Between a flat steel strip and a sloping plate above it, we need a spacer under the middle of the robot's wire feeder.

Zero is the centre of its footprint on the strip. The strip is 70 mm wide and has two countersunk M6 holes at 16 mm either side, with screws from below. Along the strip, other screw heads leave room from 51 mm behind to 49 mm in front. The plate's underside is 55.6 mm above zero and rises toward the front at 24°. It has two 6.6 mm holes over the centre line, 22 mm either side, screwed square to the slope.

Feeder and hoses weigh 8 kg. In fast moves they push sideways with 160 N, some 160 mm above the strip. It all rides on the elbow, so weight counts. 1,200 a year.

A solid block does this with one angled cut. It is sawn from 6061-T6 bar with a 24° mitre, then drilled and tapped in a jig and painted. A folded steel box would need welding and its own threads. A steel block would weigh 1.3 kg; this one weighs 0.45.

The footprint is 50 mm along the strip and 60 across. The long side lies along the sideways push: 160 N × 160 mm = 26 N m tips the block about its edge and puts about 0.5 kN on the further M6, which is light for that screw. The height runs from 44 mm at the back to 67 at the front.

Both pairs of holes are tapped M6 in the block, so no nuts are needed. The lower threads are 14 mm deep. The upper ones are 12 mm deep and square to the slope, so the screw heads sit flat on the plate.

CAD program (FreeCAD, mm):

```python
"""Feeder post."""

import math
import FreeCAD as App
import Part
from FreeCAD import Vector

PITCH = {3: 0.5, 4: 0.7, 5: 0.8, 6: 1, 8: 1.25, 10: 1.5, 12: 1.75, 25: 1.5, 32: 1.5}
DRILL_POINT = 140


def tapped(mouth, way, d, depth):
    """The cutter of a blind tapped hole that runs from mouth along way."""
    drill = d - PITCH[d]
    drill_depth = depth + 2 * PITCH[d]
    point = drill / 2 / math.tan(math.radians(DRILL_POINT / 2))
    thread = Part.makeCylinder(d / 2, depth, mouth, way)
    foot = Part.makeCylinder(drill / 2, drill_depth - depth, mouth + way * depth, way)
    tip = Part.makeCone(drill / 2, 0, point, mouth + way * drill_depth, way)
    return thread.multiFuse([foot, tip]).removeSplitter()


HOUSING_TOP = 228
LID_HIGH = 52
FEEDER_BRACKET_THICK = 6
FEED_TILT, FEED_UNDER = 24, 286  # the feeder plate's slope, and its underside's distance from the elbow axis
DECK_Z = HOUSING_TOP + LID_HIGH
POST_X, POST_SIZE = 64, (50, 60)  # the block under the feeder plate
POST_FOOT_SCREWS = (-16, 16)  # countersunk M6, from below
TILT = math.radians(FEED_TILT)
POST_TOP = (FEED_UNDER + POST_X * math.sin(TILT)) / math.cos(TILT)
POST_HIGH = POST_TOP - DECK_Z - FEEDER_BRACKET_THICK  # on the post's centre line
FEED_PLATE_THICK = 6
POST_SCREWS = (-22, 22)
SCREW_SIZE, SCREW_LENGTH = 6, 16

# side profile with the sloping top, drawn on the post's -Y face
half_x, half_y = POST_SIZE[0] / 2, POST_SIZE[1] / 2
rise = half_x * math.tan(TILT)
profile = Part.makePolygon([
    Vector(-half_x, -half_y, 0),
    Vector(half_x, -half_y, 0),
    Vector(half_x, -half_y, POST_HIGH + rise),
    Vector(-half_x, -half_y, POST_HIGH - rise),
    Vector(-half_x, -half_y, 0),
])
block = Part.Face(profile).extrude(Vector(0, POST_SIZE[1], 0))

# tapped holes in the foot, and square to the slope
into_slope = Vector(math.sin(TILT), 0, -math.cos(TILT))
slope_depth = SCREW_LENGTH - FEED_PLATE_THICK + 2 * PITCH[SCREW_SIZE]
holes = [tapped(Vector(0, y, 0), Vector(0, 0, 1), 6, 14) for y in POST_FOOT_SCREWS]
holes += [tapped(Vector(0, y, POST_HIGH), into_slope, SCREW_SIZE, slope_depth) for y in POST_SCREWS]

result = block.cut(holes).removeSplitter()
Part.show(result)
```
